A solar tracker's tilt actuator hangs in a fork and swings there through 22 degrees. We need the piece that joins its tube to the fork's pivot pin. There is one on each side of the tube, so 600 a year, and both should be the same part.

Measure from the crossing of the tube's and the pivots' axes. The steel tube is 75 mm thick, with a waist of 73 mm diameter and 90.2 mm length centred here. A nut slides inside the tube, as far up as this waist, with 0.3 mm of play. The fork's inner faces are 60 mm to each side. From each a 20 mm pin reaches 15 mm inward, the last 1.5 mm of it chamfered, into a lined bush 23 mm outside and 15 mm long. The end of the bracket's arm is 90 mm behind the pivot axis, and nothing may touch it during the swing.

Wind loads the tube lengthwise with up to 17.5 kN, half on each side. The tube can't be threaded through from its ends once built. Open field, all weathers.

Two like halves close round the waist from the sides. Each is 90 mm high, so the waist's shoulders push on its end faces and the thrust doesn't rely on grip. The halves stop 2 mm apart, so the screws squeeze the tube and not each other.

The outline is the same over the whole height, so it is extruded in 6061-T6, with 1 mm to spare in the bore, and sawn 91 mm long; 600 pieces use 55 m of profile a year. Bore, ends, bush seat and screw holes are machined. An extruded bore can be some tenths of a millimetre out, and would press the tube out of round onto its nut. The waist leaves the ends only 0.2 mm, so they are milled to 90 mm, +0/-0.1.

The back lies 59.5 mm from the tube's axis, 0.5 mm clear of the fork. Its 23 mm seat is 15 mm deep and leaves 8 mm of metal before the tube. The pin's full diameter fills 13 mm of the bush, which carries 8.75 kN on 20 x 13 mm, 34 MPa.

Ears 24 mm thick take four M10 screws. Each half has two plain holes on one side and two threaded on the other, so one part serves both sides. Its corners swing at 73 mm, inside the 90 allowed.

The part in OpenSCAD (millimetres):

```openscad
// Trunnion clamp. One of two like halves: two screws pass through it, and two come from the other.

$fn = 96;
eps = 0.01;

BUSH_LEAD_IN = 0.8;
TRUNNION_D = 20;
TRUNNION_BUSH = [TRUNNION_D, 23, 15];
TUBE_D = 75;
CLAMP_W = 119;
CLAMP_L = 116;
CLAMP_H = 90;
CLAMP_GAP = 2;
CLAMP_SCREWS = [96, 56];
CLAMP_EAR = 25;
CLAMP_BACK = 72;
CLAMP_FILLET = 3;
CLAMP_BEVEL = 12;
CLAMP_SEAT = [CLAMP_H + 0.2, 1];  // a waist in the tube, long and deep; its shoulders take the thrust
CLEAR_10 = 11;

back = CLAMP_W / 2;
side = [
    [back, CLAMP_BACK / 2 - CLAMP_BEVEL],
    [back - CLAMP_BEVEL, CLAMP_BACK / 2],
    [CLAMP_EAR, CLAMP_BACK / 2],
    [CLAMP_EAR, CLAMP_L / 2],
    [CLAMP_GAP / 2, CLAMP_L / 2]
];

// A place on a face that looks along +x; its z points out of the face.
module spot(x, y, z) {
    translate([x, y, z]) rotate([0, 90, 0]) children();
}

module drill(d, depth) {
    translate([0, 0, -depth]) cylinder(d = d, h = depth + eps);
}

// Chamfers the mouth of a bore.
module lead_in(d, size) {
    translate([0, 0, -2 * size])
        cylinder(r1 = d / 2 - size, r2 = d / 2 + size + eps, h = 2 * size + eps);
}

module clamp_screws(side) {
    for (end = [-1, 1])
        spot(CLAMP_EAR, side * CLAMP_SCREWS[0] / 2, end * CLAMP_SCREWS[1] / 2) children();
}

module outline() {
    difference() {
        // rounds the inner corners between the ears and the back
        offset(r = -CLAMP_FILLET) offset(delta = CLAMP_FILLET)
            polygon(concat(
                side,
                [for (i = [len(side) - 1 : -1 : 0]) [side[i][0], -side[i][1]]]
            ));
        circle(r = TUBE_D / 2 - CLAMP_SEAT[1], $fn = 192);
    }
}

difference() {
    linear_extrude(height = CLAMP_H, center = true) outline();
    spot(back, 0, 0) {
        drill(TRUNNION_BUSH[1], TRUNNION_BUSH[2]);
        lead_in(TRUNNION_BUSH[1], BUSH_LEAD_IN);
    }
    clamp_screws(1) drill(CLEAR_10, CLAMP_EAR);
    clamp_screws(-1) drill(10, CLAMP_EAR);
}
```
